A quadcopter carries its radio receiver and satellite antenna on a small deck above the body. Please design the deck.

Datum: its centre, X to the nose. Four posts, 6.35 mm thick and tapped M3, end under it at (±44, ±29), 40 mm above the body's upper plate. The electronics need at least 80 x 60 mm and a free view of sky and horizon, so the deck must not screen radio. Their wires go down through it.

A hex key must reach the upper plate's screws from straight above, at (±54.5, ±40) and (±68, ±26.5); keep 3 mm clear round each. The load is under 1 N. 2,000 a year, used outdoors.

Radio rules out metal and carbon here. Phenolic laminate lets it through, and 1.6 mm is ample for a load under 1 N on four posts.

The outline is 99 x 70 mm with 4 mm corners. That puts 5.5 to 6 mm of material outside the post holes' centres, and keeps the edges 5 mm short of the nearest screw's centre both ways, so the key passes. A central 11 mm hole and four triangular windows take the wires and save weight. Eight 2.5 mm holes lie in pairs toward the corners. The plate is drilled and routed from one side.

The part in FreeCAD (millimetres):

```python
"""Deck."""

import FreeCAD as App
import Part
from FreeCAD import Vector

M3_CLEAR = 3.2
CORNER_R = 1.3  # least inside radius of outlines and windows
PLATE_T = 1.6
ROSE_HOLE_D = 11
DECK_ROSE = (12, 23.5, 12.5)
DECK_L, DECK_W, DECK_R, DECK_POST = 99, 70, 4, (44, 29)
DECK_HOLES, DECK_HOLE_D = [(32.5, 27), (27.5, 21)], 2.5
QUADRANTS = [(1, 1), (-1, 1), (-1, -1), (1, -1)]


def four(*points):
    """Each point with its mirror images about both axes."""
    return [(sx * x, sy * y) for x, y in points for sx, sy in QUADRANTS]


def rounded(plate, radius):
    """A plate with its upright edges rounded."""
    upright = [e for e in plate.Edges if e.BoundBox.ZLength > PLATE_T / 2]
    return plate.makeFillet(radius, upright)


def rose(apex, base, half):
    """A round hole amid four triangular windows."""
    corners = [Vector(apex, 0, 0), Vector(base, -half, 0), Vector(base, half, 0)]
    outline = Part.makePolygon(corners + corners[:1])
    window = rounded(Part.Face(outline).extrude(Vector(0, 0, PLATE_T)), CORNER_R)
    windows = [window.rotated(Vector(0, 0, 0), Vector(0, 0, 1), angle) for angle in (0, 90, 180, 270)]
    return [Part.makeCylinder(ROSE_HOLE_D / 2, PLATE_T)] + windows


deck = Part.makeBox(DECK_L, DECK_W, PLATE_T, Vector(-DECK_L / 2, -DECK_W / 2, 0))
deck = rounded(deck, DECK_R)

cuts = rose(*DECK_ROSE)
for x, y in four(DECK_POST):
    cuts.append(Part.makeCylinder(M3_CLEAR / 2, PLATE_T, Vector(x, y, 0)))
for x, y in four(*DECK_HOLES):
    cuts.append(Part.makeCylinder(DECK_HOLE_D / 2, PLATE_T, Vector(x, y, 0)))

result = deck.cut(cuts)
Part.show(result)
```
